House the main circuit board of a prosthetic knee, watertight, between the calf's front wall and a moving damper. 400 a year.

Datum: middle of the tray's back plane; x across, y up, z toward the damper.

- Mounting: two 8 mm bosses, faces at z 3.9, y -48 and 49, tapped M3.
- Front wall: at y 39 it lies at z -2 on the centre line and z 0.5 at x ±17; lower down it falls back. Keep 1 mm clear.
- Damper: comes to z 10.5 on the centre line; over the heads of the lid's screws it stays beyond z 15.
- Board: 29 x 54 x 1, M2 screws at y 17 and -23.5; parts 2.8 high above it, and a capacitor 14 x 21 x 2.2 under its middle.
- Lid: flat, 2 thick, with 2.2 mm tapping screws at x ±14.5, y ±36.5 and at x ±18.9, y 0. Its 1.5 mm foam gasket wants squeezing by a third.
- Leads: two at each end, x ±7.4, in grommets for 3.6 mm holes.

Rain, sweat, walking shocks.

Depth decides everything: between wall and damper there are about 12 mm, and lid and clearances take 4 of them. I print the tray in PA12 powder, since its underside is curved and its floor stepped, and dip it in sealer because printed nylon is porous.

The tray is 34 x 78 mm with 1.6 mm walls. Its underside bulges to follow the wall and rises by 0.55 at the upper end, where the wall comes closest. A channel 18 mm wide sinks the floor under the board, so the capacitor fits with 0.3 mm to spare. The board lies at z 2.8 on side ledges and two posts, which take M2 inserts in blind holes.

Six posts stop the lid at z 7.5, 1 mm above the rim, which squeezes the foam from 1.5 to 1. The gasket runs inside the screws, so their holes may go right through without leaking. The middle pair of screws stands in ears outside the walls. Tabs 2.5 mm thick at both ends take the M3 screws.

CAD program (FreeCAD, mm):

```python
"""Tray."""

import math
import FreeCAD as App
import Part
from FreeCAD import Vector

SIDES = (-1, 1)
TRAY_W, TRAY_L, TRAY_H, TRAY_CORNER, TRAY_WALL = 34, 78, 6.5, 4, 1.6
TRAY_BELLY, TRAY_CHINE, TRAY_RISE, TRAY_RISE_L = 1.5, 1.2, 0.55, 9.5     # its underside follows the wall, and rises at the upper end
TRAY_FLOOR, CHANNEL_W, CHANNEL_FLOOR = 1.7, 18, 0.3
TRAY_TABS = (-48, 49)
TRAY_TAB_W = 8
TRAY_TAB_Z = 3.9
TRAY_TAB_T = 2.5
LID_LIFT = 1
POST_R = 1.6
CORNER_SCREWS, SIDE_SCREWS = [(x * 14.5, y * 36.5) for x in SIDES for y in SIDES], [(x * 18.9, 0) for x in SIDES]
LID_SCREWS = CORNER_SCREWS + SIDE_SCREWS
LID_EAR_D = 4.8
LID_EAR_Z = 3.2
BOARD_W = 29
BOARD_L = 54
BOARD_Z = 2.8
BOARD_SCREWS = [(0, 17), (0, -23.5)]
GROMMETS = [(x * 7.4, y) for y in SIDES for x in SIDES]      # each in line with a socket of the board
GROMMET_HOLE = 3.6
GROMMET_Z = 4


def upright_edges(shape):
    return [e for e in shape.Edges if e.BoundBox.XLength < 0.01 and e.BoundBox.YLength < 0.01]


def block(w, l, h, z, x=0, y=0, corner=0):
    """A box centred on (x, y) that stands on z, with its upright edges rounded if corner is given."""
    box = Part.makeBox(w, l, h, Vector(x - w / 2, y - l / 2, z))
    return box.makeFillet(corner, upright_edges(box)) if corner else box


def slot(p, q, d, h):
    """A slot of width d from centre p to centre q, h high."""
    along = (q - p).normalize() * (d / 2)
    side = Vector(-along.y, along.x, 0)
    outline = [
        Part.LineSegment(p - side, q - side),
        Part.Arc(q - side, q + along, q + side),
        Part.LineSegment(q + side, p + side),
        Part.Arc(p + side, p - along, p - side),
    ]
    return Part.Face(Part.Wire([c.toShape() for c in outline])).extrude(Vector(0, 0, h))


def bore(at, along, d, depth):
    """The room that a flat bottomed tool leaves on its way from at."""
    return Part.makeCylinder(d / 2, depth, at, along)


def rod(d, z0, z1, x=0, y=0):
    return Part.makeCylinder(d / 2, z1 - z0, Vector(x, y, z0))


def tray_corners(reach, z, h):
    """The four corners of the tray, as far as reach inside each lid screw."""
    corners = [
        block(10, 10, h, z, x + math.copysign(5 - reach, x), y + math.copysign(5 - reach, y), reach)
        for x, y in CORNER_SCREWS
    ]
    return Part.makeCompound(corners).common(block(TRAY_W, TRAY_L, h, z, corner=TRAY_CORNER - 1))


def tray_opening(z, h):
    opening = block(TRAY_W - 2 * TRAY_WALL, TRAY_L - 2 * TRAY_WALL, h, z, corner=2)
    return opening.cut(tray_corners(POST_R + 0.2 + TRAY_WALL, z, h))


def lid_ears(z, h):
    return slot(Vector(SIDE_SCREWS[0][0], 0, z), Vector(SIDE_SCREWS[1][0], 0, z), LID_EAR_D, h)


sections = []
for y, rise in ((-TRAY_L / 2, 0), (TRAY_L / 2 - TRAY_RISE_L, 0), (TRAY_L / 2, TRAY_RISE)):
    start = Vector(-TRAY_W / 2, y, rise + TRAY_CHINE)
    end = Vector(TRAY_W / 2, y, rise + TRAY_CHINE)
    belly = Part.Arc(start, Vector(0, y, rise - TRAY_BELLY), end).toShape()
    walls = Part.makePolygon([end, Vector(TRAY_W / 2, y, TRAY_H), Vector(-TRAY_W / 2, y, TRAY_H), start])
    sections.append(Part.Wire([belly] + walls.Edges))
tray = Part.makeLoft(sections, True, True).removeSplitter()
tray = tray.makeFillet(
    TRAY_CORNER - 1,
    [e for e in upright_edges(tray) if abs(abs(e.CenterOfMass.y) - TRAY_L / 2) < 0.01],
)

tabs = slot(Vector(0, TRAY_TABS[0], TRAY_TAB_Z), Vector(0, TRAY_TABS[1], TRAY_TAB_Z), TRAY_TAB_W, TRAY_TAB_T)
for y in TRAY_TABS:
    tabs = tabs.cut(rod(2 * 1.7, TRAY_TAB_Z - 1, TRAY_TAB_Z + TRAY_TAB_T + 1, 0, y))
tray = tray.fuse(tabs).removeSplitter()
tray = tray.fuse(lid_ears(LID_EAR_Z, TRAY_H + LID_LIFT - LID_EAR_Z)).removeSplitter()
tray = tray.cut(block(TRAY_W + 0.4, TRAY_L, LID_LIFT, TRAY_H))
tray = tray.cut(tray_opening(TRAY_FLOOR, TRAY_H))
tray = tray.cut(block(CHANNEL_W, BOARD_L, 3, CHANNEL_FLOOR)).removeSplitter()

for x, y in BOARD_SCREWS:
    tray = tray.fuse(rod(6.4, 0, BOARD_Z, x, y)).removeSplitter()
    tray = tray.cut(rod(3, BOARD_Z - 3.3, BOARD_Z, x, y))
for side in SIDES:      # ledges for the board
    ledge = block(2, TRAY_L - 2 * TRAY_CORNER, BOARD_Z - TRAY_FLOOR, TRAY_FLOOR, side * (BOARD_W / 2 + 0.3))
    tray = tray.fuse(ledge).removeSplitter()
tray = tray.fuse(tray_corners(POST_R, TRAY_H, LID_LIFT)).removeSplitter()

for x, y in LID_SCREWS:
    tray = tray.cut(rod(1.75, 0, TRAY_H + LID_LIFT, x, y))
for x, way in GROMMETS:
    tray = tray.cut(bore(Vector(x, way * TRAY_L / 2, GROMMET_Z), Vector(0, -way, 0), GROMMET_HOLE, TRAY_WALL + 0.1))

result = tray.removeSplitter()
Part.show(result)
```
